Spray and oil mist must not get past the joint between a motor's terminal box and its lid. All sizes here lie in the plane of the joint, from its centre. Both rims are flat and 356 x 252 outside, with cut corners. The box's opening is about 336 x 233, and a pillar in each corner narrows it to within 148 of the centre lengthwise and 97 across. Four steel spacers, 11 in diameter and 1.2 thick, stand at (±156.3, ±105) and set the gap, so the screws can't crush what lies between. The rims are cast and then machined, and the lid comes off at every cable change. The gasket has to recover each time. Yearly need: 1,500.

The spacers fix the gap at 1.2, so the free thickness sets the squeeze. I take 2 mm closed-cell nitrile foam (NBR/PVC) of a soft grade, which is pressed by 0.8, or 40 percent. That is enough to follow a machined rim, and soft enough that four widely spaced screws can close it. Solid rubber at that squeeze would push the lid up between the screws. Closed cells keep water from wicking through. EPDM foam would do that too, but it swells and softens in mineral oil, so it wouldn't last against the oil mist. Nitrile withstands the oil.

The part is a flat frame cut with a steel-rule die in one stroke. Its outside stays about 0.5 inside the rims, so no edge hangs out to be caught. The window follows the box's opening round the corner pillars and leaves a band about 9 wide along the walls. The spacer holes are 11.2, which lets the spacers drop through and touch bare metal on both sides.

CAD program (build123d, mm):

```python
"""Lid gasket 264."""

import math
from types import SimpleNamespace
from build123d import *

BAND, AIR_GAP = 0.3, 0.7  # glass band and running clearance
SPIGOT_PLAY = 0.08
NIP = 0.25
STOCK = 1.5
DRAFT = 2
SIGNAL_HOLE, SIGNAL_SEAL = 12, 21  # the signal wires rise apart from the phase leads
FOAM_SEAT = 2.7
LID_GASKET = 2  # closed-cell nitrile foam (NBR/PVC), which withstands oil mist; free thickness
BOX_WALL = 5
BOSS_TOP = 16
EARTH_BOSS = 3
POCKET_DEEP = 24
REAR_WEB = 9
RESOLVER_SUNK = 3
SPRING_ROOM = 3
NUTS = {5: (8, 4.7), 6: (10, 5.2), 8: (13, 6.8), 10: (16, 8.4)}  # ISO 4032: across flats, height
SMALL = SimpleNamespace(
    size=200, y=-322, flange_t=20, housing_end=308, rear_t=12,
    pilot=180, pilot_h=4, pilot_bore=168, mount_pcd=215, mount_hole=14.5,  # IEC 60072 flange FF215, form B5
    shaft_d=42, end_thread=12, end_depth=28, end_sink=16,  # short shaft end of ISO 775, k6
    corner_r=22, tie=(36, 91), tie_sink=(14, 9), tie_screws=(30, 25), ear_t=7, ear_r=106, arm=48, rear_r=86,
    face=6, nose=(45, 2), ribs=9, rib_w=5, rib_start=30, pocket=(57, 83.5, 16),
    clamp_screws=3, clamp_pcd=122, clamp_thread=6, clamp_seat=12, clamp_boss=18, clamp_length=40,
    notch=61, notch_r=20, t_slots=(51,), land=54, land_depth=FOAM_SEAT,
    lug_at=149, plate_at=155, box_at=262, box=(140, 140), box_h=52, lid_top=79, box_r=6, box_draft=1, seam_slope=0,
    lid_screws=(62, 62), lid_thread=5, lid_screw=30, lid_notch=(55, 55, 7), lid_seat=71, pillar=15,
    entries=((30, 26, 32, 42), (-30, 33, 16, 22)),  # across, height, thread, plug head
    # inside
    bore=174, stator_d=174, stack_at=83, stack=170, end_turn=26, tooth=5.4, yoke=13,
    core_d=96, magnet_t=4, tiles=4, core_seat=52, core_holes=(11, 74), ring_t=8, collar=60,
    front_bearing=("6309", 45, 100, 25), bearing_at=19, rear_bearing=("6208", 40, 80, 18), rear_shoulder=52,
    seal=(80, 10), seal_at=4, throat=74, relief=(89, 17), hub_r=57, web=22, retainer=(138, 88, 8), circlip=(42.5, 1.75, 55), circlip_slot=1.85,
    spring_strip=1.0, preload=350, lid_stock=STOCK, lid_spacer=(5.3, 10),
    box_floor=5, bushing=20, lead_at=266, lead_hole=20, lead_seal=29, signal=(286, 16), box_screws=(-40, 30),
    board_at=45, board=(30, 86, 12), board_holes=37, stud=5, stud_length=22, stud_pitch=19, lug_splay=15,
    earth=(-15, -36), earth_screw=(6, 35), socket=(25, 26), socket_side=1, socket_pad=0, lead_d=5.5,
    rated=60, peak=200, rpm=2000, radial=1700, copper=4900,
)
LARGE = SimpleNamespace(
    size=264, y=0, flange_t=34, housing_end=657, rear_t=20,
    pilot=250, pilot_h=5, pilot_bore=230, mount_pcd=300, mount_hole=18.5,  # IEC 60072 flange FF300, form B5
    shaft_d=60, end_thread=20, end_depth=42, end_sink=26,  # plain shaft end, k6, with a DIN 332 thread
    corner_cut=25, tie=(77.5, 106), tie_sink=(16, 13), tie_screws=(40, 30), ear_t=13, ear_d=20, arm=80, rear_r=130,
    face=1, nose=None, ribs=20, rib_w=4.5, rib_start=9, pocket=(65, 93, 16), edge_hole=(6, 16, 10),  # thread, station, depth
    clamp_screws=5, clamp_pcd=166, clamp_thread=8, clamp_seat=10, clamp_boss=20, clamp_length=60,
    notch=85, notch_cut=13, t_slots=(52, 73), grooves=(33, 42, 62.5), groove=(3, 3), land_depth=0,
    lug_at=316, plate_at=600, box_at=514, box=(344, 252), box_h=86, lid_top=158, box_cut=20, box_draft=1,
    seam_slope=15, rim=(12, 10), box_base=(332, 240), lid_base=(340, 248), lid_bevel=10, pad_foot=17, pad_r=36,
    front_pad=184, side_pad=(-139, 100), pad_proud=2.5, pad_draft=1,
    lid_screws=(151, 105), lid_thread=6, lid_screw=25, lid_notch=(130, 86, 20), lid_pad=17, lid_sink=(14, 7), pillar=15,
    entries=((58, 64, 63, 70), (-58, 64, 40, 48)), side_gland=(-93, 75, 16), socket=(-33, 73), socket_side=-1, socket_pad=2.5,
    ports=(126, 504), port_thread=(20.955, 1.814),  # G1/2 water ports
    # inside
    bore=246, stator_d=220, stack_at=140, stack=400, end_turn=42, tooth=7.2, yoke=16,
    core_d=132, magnet_t=5, tiles=5, core_seat=75, core_holes=(16, 103), ring_t=10, collar=82,
    front_bearing=("6313", 65, 140, 33), bearing_at=27, rear_bearing=("6210", 50, 90, 20), rear_shoulder=60,
    seal=(90, 10), seal_at=6, throat=67, relief=(122, 22), hub_r=79, web=23, retainer=(188, 124, 10), circlip=(62, 2.5, 77), circlip_slot=2.65,
    jacket_end=554, channels=10, channel=(30, 4), port_aside=5,
    jacket_seats=(243, 240, 237), collar_end=90, ramps=(97, 516), ramp_angle=15,  # the bore narrows in steps to the rear
    jacket_cord=(4, 3, 5.4), jacket_cords=(109, 527),  # cord, depth and width; stations
    weep_d=4, weeps=(94, 536), weep_groove=(4, 1), jacket_notch=(20, 6),
    spring_strip=1.2, preload=420, lid_stock=0.35, lid_spacer=(7, 11),
    box_floor=9, bushing=27, lead_at=576, lead_hole=36, lead_seal=49, signal=(637, 0), box_screws=(-130, 120),
    board_at=-20, board=(56, 170, 22), board_holes=72, stud=10, stud_length=38, stud_pitch=44, lug_splay=23,
    earth=(98, 24), earth_screw=(8, 45), lead_d=11,
    rated=420, peak=900, rpm=1500, radial=4000, copper=12500,
)
for f in (SMALL, LARGE):
    f.half = f.size / 2
    f.length = f.housing_end - f.flange_t
    f.rotor_d = f.core_d + 2 * f.magnet_t
    f.stator_bore = f.rotor_d + 2 * (BAND + AIR_GAP)
    f.stack_end = f.stack_at + f.stack
    f.hub_end = f.bearing_at + f.front_bearing[3]
    f.hub_face = f.hub_end - NIP
    f.spigot_r = (f.bore - SPIGOT_PLAY) / 2
    f.floor = f.rear_t - POCKET_DEEP  # the resolver pocket's floor, from the rear shield's joint face
    f.seat_floor = f.floor - REAR_WEB
    f.rear_bearing_at = f.housing_end + f.seat_floor - SPRING_ROOM - f.rear_bearing[3]
    f.rear_hub_end = f.rear_bearing_at - f.housing_end - 1
    f.tail_at = f.housing_end + f.floor - RESOLVER_SUNK
    f.tile = f.stack / f.tiles
    f.tie_holes = [(a * u, b * w) for u, w in (f.tie, f.tie[::-1]) for a in (1, -1) for b in (1, -1)]
    f.floor_holes = [(x, side * f.t_slots[0]) for x in f.box_screws for side in (1, -1)]
    f.lid_holes = [(a * f.lid_screws[0], b * f.lid_screws[1]) for a in (1, -1) for b in (1, -1)]
    f.board_screws = [(f.board_at, side * f.board_holes) for side in (1, -1)]
    f.studs = [(f.board_at, k * f.stud_pitch) for k in (-1, 0, 1)]
    f.stud_seat = BOSS_TOP + f.board[2]
    f.lug_seat = f.stud_seat + NUTS[f.stud][1]
    f.earth_top = f.box_floor + EARTH_BOSS
    f.lead_top = f.box_floor + (FOAM_SEAT if f is LARGE else 0)  # the box's floor round the lead hole and the signal hole
    f.ways = [((f.lead_at - f.box_at, 0), f.lead_hole, f.lead_seal), ((f.signal[0] - f.box_at, f.signal[1]), SIGNAL_HOLE, SIGNAL_SEAL)]
    f.lead_way = math.copysign(1, f.lead_at - f.box_at - f.board_at)  # from the board toward the lead hole


def lean(height, angle=DRAFT):
    return height * math.tan(math.radians(angle))


def corner_arcs(points):
    """For each corner (x, y) or (x, y, radius): where its rounding starts, its middle, its end and its centre."""
    arcs = []
    for before, p, after in zip([points[-1], *points], points, [*points[1:], points[0]]):
        at = Vector(p[:2])
        if len(p) == 2:
            arcs.append((at, None, at, None))
            continue
        a, b = (Vector(before[:2]) - at).normalized(), (Vector(after[:2]) - at).normalized()
        half, inward = math.acos(a.dot(b)) / 2, (a + b).normalized()
        run, centre = p[2] / math.tan(half), at + inward * (p[2] / math.sin(half))
        arcs.append((at + a * run, centre - inward * p[2], at + b * run, centre))
    return arcs


def outline(points, plane=Plane.XY):
    """A closed sketch through corners (x, y) or (x, y, corner radius)."""
    arcs, edges = corner_arcs(points), []
    for (start, middle, end, _), following in zip(arcs, [*arcs[1:], arcs[0]]):
        if middle is not None:
            edges.append(Edge.make_three_point_arc(start, middle, end))
        edges.append(Edge.make_line(end, following[0]))
    face = Face(Wire(edges))
    return plane * (face if face.normal_at().Z > 0 else -face)


def rounded_box(length, width, radius):
    return [(a * length / 2, b * width / 2, radius) for a, b in ((1, -1), (1, 1), (-1, 1), (-1, -1))]


def octagon(length, width, cut, radius=None):
    x, y = length / 2, width / 2
    half = [(x - cut, -y), (x, cut - y), (x, y - cut), (x - cut, y)]
    return [(s * a, s * b, radius) if radius else (s * a, s * b) for s in (1, -1) for a, b in half]


def on_seam(f, points):
    """Points of the plan, in the coordinates of the seam's plane."""
    stretch = 1 / math.cos(math.radians(f.seam_slope))
    return [(p[0] * stretch, *p[1:]) for p in points]


def rim_outline(f, inset=0.0):
    length, width = f.box[0] - 2 * inset, f.box[1] - 2 * inset
    return rounded_box(length, width, max(f.box_r - inset, 2)) if f is SMALL else octagon(length, width, f.box_cut - 0.6 * inset, 3)


def box_room(f):
    """The inside of the box at its floor, with a pillar in each corner for the lid's screw."""
    if f is SMALL:
        x = y = f.box[0] / 2 - BOX_WALL - lean(f.box_h - f.box_floor, f.box_draft)
    else:
        x, y = (side / 2 - BOX_WALL for side in f.box_base)
    px, py = (at - f.pillar / 2 - 2 for at in f.lid_screws)
    corner = [(x, py, 3), (px, py, f.pillar / 2), (px, y, 3)]
    return [(a * u, b * w, r) for a, b in ((1, 1), (-1, 1), (-1, -1), (1, -1)) for u, w, r in corner[::a * b]]


def gasket_shape(f):
    """The lid gasket's outside, window, holes for the spacers and their diameter."""
    grow = lean(f.box_h - f.box_floor, f.box_draft)
    window = [(x + math.copysign(grow, x), y + math.copysign(grow, y), r) for x, y, r in box_room(f)]
    return on_seam(f, rim_outline(f, 0.5)), on_seam(f, window), on_seam(f, f.lid_holes), f.lid_spacer[1] + 0.2


L = LARGE
f = L

outside, window, holes, d = gasket_shape(f)
with BuildPart() as gasket:
    extrude(outline(outside), LID_GASKET)
    extrude(outline(window), LID_GASKET, mode=Mode.SUBTRACT)
    with Locations(*holes):
        Hole(d / 2)

result = gasket.part
```
